The port boom of a survey drone has a 30 mm carbon tube that carries the loads, and this part is the inboard half of the fairing round it, split on the vertical middle plane; 60 are needed a year, for -20 to 40 °C. In mm aft of the front lift motor's axis, 90 mm motor bells hang through the belly at 0 and 1,197, the wing's pylon sits on top from 505 to 785, a belly cover lies from 540 to 743, a vent needs the flank from 1,300 to 1,384, speed controllers are reached from below at 123, 1,341 and 1,796, and a 63 mm firewall stands at 1,852. The tail comes in from inboard at 30° above level, with a 6 mm dowel at 1,665, a 12 mm spar at 1,728, whose M4 screw comes from below, and a 10 mm plug at 1,751.

The tube takes the thrust, so this is a skin that must be light, smooth and long: 1,979 mm. I draw it from ASA sheet into a hollow mould, with a 1 mm wall. Parting the boom on its middle plane keeps the draw shallow, 26 mm along the straight run and 52 mm at the motors. Top and belly have 2° of draft, so the half releases.

A drawn shell comes out closed, so the large openings are routed afterwards: pylon, belly cover, vent, motors and three bays for the speed controllers. The motor openings are 98 mm long, 4 mm clear of the bell fore and aft, because ASA shrinks more than the carbon tube in the cold.

The tail's holes are drilled in a jig along the tail's slope. They are 7, 13 and 12 mm, at least 1 mm over what passes, since the structure inside locates the tail and not this skin. A 9 mm hole below lets the screw's head through.

The model, in build123d:

```python
"""Port boom inner half.

x = 0 is the boom's middle plane, with inboard toward -x; y runs aft, with the front lift motor's axis at y = -485; z is up from the ground.
"""

import math
from functools import cache
from build123d import *

BOOM_X, BOOM_Z = 645, 356  # boom axis
FRONT_Y, REAR_Y = -485, 712  # lift rotor axes
TAIL_SLOPE = 30
APEX_Z = BOOM_Z + BOOM_X * math.tan(math.radians(TAIL_SLOPE))
TAIL_REACH = BOOM_X / math.cos(math.radians(TAIL_SLOPE))  # along a tail panel, from the apex to the boom's axis
FAR = 3000
SKIN = 1.0
RIM = 0.09  # half of the bond line between two half shells
DRAFT = math.tan(math.radians(2))  # on both sides of the parting of pod and booms
POD = [(-671, 2, 324, 322, 320, 2, 2), (-666, 17, 336, 322, 312, 2.1, 2.3), (-652, 33, 351, 322, 303, 2.2, 2.7),
       (-629, 50, 366, 323, 292, 2.3, 3), (-560, 80, 395, 331, 261, 2.4, 3.4), (-450, 105, 421, 347, 224, 2.4, 3.5),
       (-300, 120, 443, 368, 192, 2.4, 3.5), (-120, 124, 455, 386, 182, 2.4, 3.5), (90, 124, 457, 389, 180, 2.4, 3.5),
       (295, 120, 448, 382, 184, 2.4, 3.5), (460, 114, 429, 370, 200, 2.4, 3.5), (585, 101, 402, 358, 227, 2.4, 3.3),
       (660, 77, 378, 349, 259, 2.3, 3), (695, 45, 362, 344, 294, 2.2, 2.5), (706, 19, 350, 341, 321, 2.1, 2.2),
       (708, 2, 342, 340, 338, 2, 2)]
POD_LEAN = (0.06, 0.14)  # how the flanks lean in above and below the chine
BOOM = [(-574, 2, 327, 325, 323, 2, 2), (-571, 10, 336, 325, 319, 2, 2.4), (-560, 23, 349, 326, 316, 2.1, 3.2),
        (-530, 42, 369, 328, 313, 2.2, 5), (-485, 52, 381, 332, 312, 2.4, 6), (-448, 45, 385, 338, 312, 2.8, 6),
        (-425, 34, 386, 344, 312, 3.2, 5), (-395, 27, 387, 349, 312, 3.8, 4.5), (-320, 26, 389, 351, 312, 4, 4.5),
        (-250, 26, 391, 356, 321, 4, 4), (-175, 26, 392, 361, 331, 4, 4), (-115, 26, 392, 358, 326, 4.2, 4.2),
        (-50, 26, 392, 356, 321, 4.5, 4.5), (480, 26, 392, 356, 321, 4.5, 4.5), (590, 26, 392, 356, 319, 4.5, 4.5),
        (645, 29, 392, 352, 314, 4.5, 5), (678, 44, 392, 348, 312, 4.5, 6), (712, 52, 392, 346, 312, 4.5, 6),
        (746, 44, 392, 348, 312, 4.5, 6), (782, 29, 391, 352, 313, 4.5, 5), (830, 26, 390, 353, 314, 4.5, 4.5),
        (920, 26, 389, 354, 317, 4.2, 4.2), (1040, 27, 388, 360, 333, 3.6, 3.4), (1140, 30, 388, 357, 325, 3, 2.8),
        (1240, 33, 389, 356, 320, 2.3, 2.3), (1320, 33, 390, 356, 322, 2, 2), (1405, 33, 390, 356, 322, 2, 2)]
TAIL_SPAR_Y = 1243
TAIL_DOWEL_Y = 1180
TAIL_PLUG_Y = 1266
TAIL_SCREW_X = 750
MOUNT_Z = 336
MOTOR_HOLE = (101, 98)
LIFT_ESC_Y, PUSHER_ESC = (-362, 856), (1311, 364)
CRADLE_R = 17.5
DRIVE_BAYS = {**{name: ((motor + 30, 30), (y + 50, 19), (y, BOOM_Z - CRADLE_R)) for name, motor, y in zip(("front", "rear"), (FRONT_Y, REAR_Y), LIFT_ESC_Y)},
        "pusher": ((1262, 19), (1358, 19), PUSHER_ESC)}
PYLON_Y, PYLON_Z, BELLY_Y, BELLY_Z = (20, 300), 380, (55, 258), 341
VENT_Y, VENT_Z = (815, 899), (332, 364)


def span(middle, size):
    return middle - size / 2, middle + size / 2


def region(x=(-FAR, FAR), y=(-FAR, FAR), z=(-FAR, FAR)):
    """All that lies between the given limits."""
    low, high = zip(*map(sorted, (x, y, z)))
    return Solid.make_box(*(b - a for a, b in zip(low, high)), Plane(low))


def rod(d, start, end, mode=Mode.ADD):
    """A cylinder from one point to another."""
    start, end = Vector(start), Vector(end)
    with Locations(Plane((start + end) / 2, z_dir=end - start)):
        Cylinder(d / 2, (end - start).length, mode=mode)


def bore(d, start, end, lead=0.0):
    """A hole from one point to another, with a lead-in chamfer at its start."""
    rod(d, start, end, Mode.SUBTRACT)
    if lead:
        with Locations(Plane(start, z_dir=Vector(end) - Vector(start))):
            Cone(d / 2 + 2 * lead, d / 2 - lead, 3 * lead, mode=Mode.SUBTRACT)


def window(u, v, radius=0.0, mode=Mode.ADD):
    """In a sketch: a rectangle between the given limits."""
    with Locations((sum(u) / 2, sum(v) / 2)):
        sizes = abs(u[1] - u[0]), abs(v[1] - v[0])
        RectangleRounded(*sizes, radius, mode=mode) if radius else Rectangle(*sizes, mode=mode)


def opposite(piece):
    """The piece of the other hand."""
    return mirror(piece, Plane.YZ, mode=Mode.PRIVATE)


def point(place, at=(0, 0, 0)):
    """Where a point of a placed piece lies."""
    return (place * Pos(*at)).position


def curve(points):
    return Edge.make_spline(points, parameters=list(range(len(points))))


def faired(rows):
    """Gives the row at any share of the way from the first row to the last, on a smooth curve that never overshoots them."""
    steps = [math.hypot(b[0] - a[0], max(abs(v - u) for u, v in zip(a[1:5], b[1:5]))) for a, b in zip(rows, rows[1:])]
    rates = [[(v - u) / h for u, v in zip(a, b)] for a, b, h in zip(rows, rows[1:], steps)]
    slopes = [rates[0], *([2 * p * q / (p + q) if p * q > 0 else 0 for p, q in zip(a, b)] for a, b in zip(rates, rates[1:])), rates[-1]]

    @cache
    def row(share):
        run, k = share * sum(steps), 0
        while k < len(steps) - 1 and run > steps[k]:
            run, k = run - steps[k], k + 1
        t, h = run / steps[k], steps[k]
        return [(1 + 2 * t) * (1 - t) ** 2 * a + t * (1 - t) ** 2 * h * p + t * t * (3 - 2 * t) * b + t * t * (t - 1) * h * q
                for a, b, p, q in zip(rows[k], rows[k + 1], slopes[k], slopes[k + 1])]
    return row


HULLS = {"pod": (70, faired(POD), POD_LEAN), "boom": (130, faired(BOOM), (0, 0))}  # sections, rows, lean


@cache
def hull_point(name, share, turn, side):
    """A point on the port half of the pod or boom, and its outward normal; turn runs from the flank to the top (side 1) or the keel (-1)."""
    _, row, lean = HULLS[name]

    def at(along, angle):
        y, half, top, mid, keel, *full = row(along)
        n, c, s = full[side < 0], math.cos(angle), math.sin(angle)
        r = (abs(c) ** n + abs(s) ** n) ** (-1 / n)
        high = abs((top if side > 0 else keel) - mid) - DRAFT * half * r * c
        return Vector(half * r * c * (1 - lean[side < 0] * r * s), y, mid + side * high * r * s)
    aft, around = at(share + 1e-3, turn) - at(share - 1e-3, turn), at(share, turn + 0.01) - at(share, turn - 0.01)
    return at(share, turn), aft.cross(around).normalized() * side


def hull_section(name, share, inset, flat=False, count=10):
    """The port half of a section, as its upper and lower points, moved inward by inset: square to the skin, or within their plane if flat."""
    upper, lower = [[hull_point(name, share, math.pi / 2 * k / count, side) for k in range(count + 1)] for side in (1, -1)]
    upper[0] = lower[0] = (upper[0][0], (upper[0][1] + lower[0][1]).normalized())
    for quarter in (upper, lower):
        quarter[-1] = (quarter[-1][0], Vector(0, quarter[-1][1].Y, quarter[-1][1].Z).normalized())
    if flat:
        return [[p - Vector(n.X, 0, n.Z) * (inset / (n.X ** 2 + n.Z ** 2)) for p, n in quarter] for quarter in (upper, lower)]
    return [[p - n * inset for p, n in quarter] for quarter in (upper, lower)]


def hull_wire(upper, lower):
    across = lambda points: [Vector(-p.X, p.Y, p.Z) for p in points]
    return Wire([curve(upper), curve(across(upper[::-1])), curve(across(lower)), curve(lower[::-1])])


@cache
def hull(name, inset=0.0, past=0.0):
    """The pod or boom as a solid, or the room inside a wall of inset; its aft end runs on by past."""
    count = HULLS[name][0]
    sections = [hull_section(name, k / count, inset) for k in range(count + 1)]
    for k, more in ((0, 0), (-1, past)):
        y = sections[k][0][0].Y + more
        sections[k] = [[Vector(p.X, y, p.Z) for p in quarter] for quarter in sections[k]]
    return Solid.make_loft([hull_wire(*section) for section in sections])


def opening(plane, u, v, radius):
    """The outline of a rounded window on a plane; it is cut along the plane's normal."""
    with BuildSketch(plane) as outline:
        window(u, v, radius)
    return outline.sketch.face()


def cornered_opening(plane, corners, radius):
    """The outline of an opening with these corners, which run anticlockwise on the plane."""
    with BuildSketch(plane) as outline:
        Polygon(*corners, align=None)
        fillet(outline.vertices(), radius)
    return outline.sketch.face()


def tapered_opening(plane, ends, radius):
    """The outline of an opening that is symmetric about the plane's y axis, from y and half width of both its ends."""
    (front, a), (rear, b) = sorted(ends)
    return cornered_opening(plane, [(-a, front), (a, front), (b, rear), (-b, rear)], radius)


def prism(outline, grow=0.0):
    """All that lies beyond an opening's outline, wider by grow on each side."""
    wire = outline.outer_wire().offset_2d(grow) if grow else outline.outer_wire()
    return Solid.extrude(Face(wire), outline.normal_at() * 200)


def from_below(z):
    """A plane that looks down from z; its coordinates are -x and y."""
    return Plane((0, 0, z), (-1, 0, 0), (0, 0, -1))


BOOM_LINE = Pos(BOOM_X, 0, 0)
SLOPE = Rot(0, TAIL_SLOPE, 0)
APEX = Pos(0, 0, APEX_Z)
TAIL = APEX * SLOPE
TAIL_IN_BOOM = BOOM_LINE.inverse() * TAIL


@cache
def hull_half(name, wall):
    """The +x half shell of the pod or a boom, as it comes off the mould."""
    with BuildPart() as half:
        add(hull(name))
        add(region(x=(RIM, FAR)), mode=Mode.INTERSECT)
        add(hull(name, wall, 1 if name == "boom" else 0), mode=Mode.SUBTRACT)
    return half.part


BESIDE = Plane.YZ.offset(-100)
VENT = opening(Plane.YZ.offset(10), VENT_Y, VENT_Z, 8)
PYLON_NOTCH, BELLY_NOTCH = opening(BESIDE, PYLON_Y, (PYLON_Z, 420), 4), opening(BESIDE, BELLY_Y, (300, BELLY_Z), 4)
DRIVE_OPENINGS = {name: tapered_opening(from_below(MOUNT_Z - 1), ends, 5) for name, (*ends, _) in DRIVE_BAYS.items()}
MOTOR_OPENINGS = [opening(from_below(MOUNT_Z - 6), span(0, MOTOR_HOLE[0]), span(y, MOTOR_HOLE[1]), MOTOR_HOLE[1] / 2 - 0.5) for y in (FRONT_Y, REAR_Y)]
BOOM_OPENINGS = [VENT, PYLON_NOTCH, BELLY_NOTCH, *MOTOR_OPENINGS, *DRIVE_OPENINGS.values()]


def at_tail(x, y, z=0):
    """A point of the tail panel as the boom sees it."""
    return point(TAIL_IN_BOOM, (x, y, z))


TAIL_HOLES = [*((d, at_tail(TAIL_REACH - 40, y), at_tail(TAIL_REACH - 20, y)) for d, y in ((13, TAIL_SPAR_Y), (7, TAIL_DOWEL_Y), (12, TAIL_PLUG_Y))),
              (9, at_tail(TAIL_SCREW_X, TAIL_SPAR_Y, -42), at_tail(TAIL_SCREW_X, TAIL_SPAR_Y, -22))]


@cache
def make_boom_outer_half():
    with BuildPart() as half:
        add(hull_half("boom", SKIN))
        add([prism(outline) for outline in BOOM_OPENINGS], mode=Mode.SUBTRACT)
    return half.part


@cache
def make_boom_inner_half():
    with BuildPart() as half:
        add(opposite(make_boom_outer_half()))
        for sizes in TAIL_HOLES:
            bore(*sizes)
    return half.part


result = make_boom_inner_half()
```
